- Carries an inspection probe beside a robot's leg. It is turned about the leg by hand and clamped.
- Datum: the leg's axis, with z 0 on the leg's round mounting plate (radius 33). The robot's beam runs toward +y.
- Bearing: a hub with a 23 mm spigot, bonded in.
- Clamp: a fixed M4 screw at (0, −25). Range 0 to 45°, counter-clockwise from above.
- Probe stem with its joint and leads: on the axis (0, −74), needs 20 mm of way.
- Upright above: M3 threads at x ±7.5, y −56. Bracket below: M3 threads at (21, −69) and (32, −73); its screw heads must lie flush.
- Probe force: 13 N upward.
- A neighbouring leg plate comes within 93 mm of the axis.
- One piece a year.

All the interfaces lie in one plane and the load is small, so a flat plate is enough. I cut it by laser from 3.42 mm aluminium, then drill and ream the holes that need accuracy.

The outline is a half disc of 89 mm radius. A round edge keeps the same 4 mm gap to the neighbouring leg plate at every angle. Beyond y 3 nothing needs carrying, so only a boss of 18 mm radius remains there round the hub.

A curved slot 4.5 mm wide at 25 mm radius gives the 45° of swing, and its ends are the stops. The probe's hole is 22 mm across and leaves 4 mm of rim.

The 13 N lift the platform off the leg plate, so it bends at the clamp screw, which at 45° stands 59 mm from the probe's axis. Even if only 30 mm of the width carries this, the stress is 13 × 59 / 58 = 13 MPa, which is little for aluminium.

The model, in FreeCAD:

```python
"""Sensor platform."""

import math
import FreeCAD as App
import Part
from FreeCAD import Vector

BOTH = (-1, 1)
LEAD_IN = 0.3

CLEAR = {"M3": 3.4, "M4": 4.5}
SINK = {"M3": 6.72}  # ISO 10642 heads

INDEX_SWING = (0, 45)
PLATE_FILLET = 4
INDEX_R = 25
PLATFORM_R, PLATFORM_T, PLATFORM_CHORD, PLATFORM_BOSS, PROBE_Y, PROBE_WAY = 89, 3.42, 3, 18, -74, 22
HUB_SEAT = 23
POST_Y = -56
POST_SCREW_X = 7.5
HANGER_SCREWS = [(21, 5), (32, 1)]


def arc(a, b, c):
    """An arc from a through b to c."""
    return Part.Arc(a, b, c).toShape()


def polar(r, angle):
    a = math.radians(angle)
    return Vector(r * math.cos(a), r * math.sin(a), 0)


def corner(centre, a, b):
    """The short arc about centre from a to b."""
    middle = (a - centre) + (b - centre)
    middle.normalize()
    return arc(a, centre + middle * PLATE_FILLET, b)


def plate(edges):
    """A plate of the platform's thickness within a closed run of edges."""
    return Part.Face(Part.Wire(edges)).extrude(Vector(0, 0, PLATFORM_T))


def platform_plan():
    """The part of a disc below the chord, with the boss, all corners rounded."""
    up = Vector(0, PLATE_FILLET, 0)
    tip_r, tip_y = PLATFORM_R - PLATE_FILLET, PLATFORM_CHORD - PLATE_FILLET
    root_r, root_y = PLATFORM_BOSS + PLATE_FILLET, PLATFORM_CHORD + PLATE_FILLET
    sides, rim, boss = [], [], []
    for s in BOTH:
        tip = Vector(s * math.sqrt(tip_r ** 2 - tip_y ** 2), tip_y, 0)
        root = Vector(s * math.sqrt(root_r ** 2 - root_y ** 2), root_y, 0)
        rim.append(tip * (PLATFORM_R / tip_r))
        boss.append(root * (PLATFORM_BOSS / root_r))
        sides.append([corner(tip, rim[-1], tip + up),
                      Part.LineSegment(tip + up, root - up).toShape(),
                      corner(root, root - up, boss[-1])])
    left, right = sides
    top = arc(boss[0], Vector(0, PLATFORM_BOSS, 0), boss[1])
    bottom = arc(rim[1], Vector(0, -PLATFORM_R, 0), rim[0])
    return left + [top] + right[::-1] + [bottom]


def index_slot():
    """An arc slot about the hub."""
    r = CLEAR["M4"] / 2
    start, end = -90 - INDEX_SWING[1], -90 - INDEX_SWING[0]
    middle = (start + end) / 2
    inner, outer = INDEX_R - r, INDEX_R + r
    return [arc(polar(inner, start), polar(inner, middle), polar(inner, end)),
            arc(polar(inner, end), polar(INDEX_R, end) + polar(r, end + 90), polar(outer, end)),
            arc(polar(outer, end), polar(outer, middle), polar(outer, start)),
            arc(polar(outer, start), polar(INDEX_R, start) + polar(r, start - 90), polar(inner, start))]


def drill(x, y, size, mouth=0):
    """A through hole, with a 90 degree cone at the top if it has a wider mouth."""
    shapes = [Part.makeCylinder(size / 2, PLATFORM_T, Vector(x, y, 0))]
    if mouth:
        deep = (mouth - size) / 2
        shapes.append(Part.makeCone(size / 2, mouth / 2, deep, Vector(x, y, PLATFORM_T - deep)))
    return shapes


platform = plate(platform_plan())

cuts = [plate(index_slot())]
cuts += drill(0, PROBE_Y, PROBE_WAY)
# Hub
cuts += drill(0, 0, HUB_SEAT, HUB_SEAT + 2 * LEAD_IN)
# Upright screws
for s in BOTH:
    cuts += drill(s * POST_SCREW_X, POST_Y, CLEAR["M3"])
# Guide bracket screws
for x, y in HANGER_SCREWS:
    cuts += drill(x, PROBE_Y + y, CLEAR["M3"], SINK["M3"])

result = platform.cut(cuts)
Part.show(result)
```
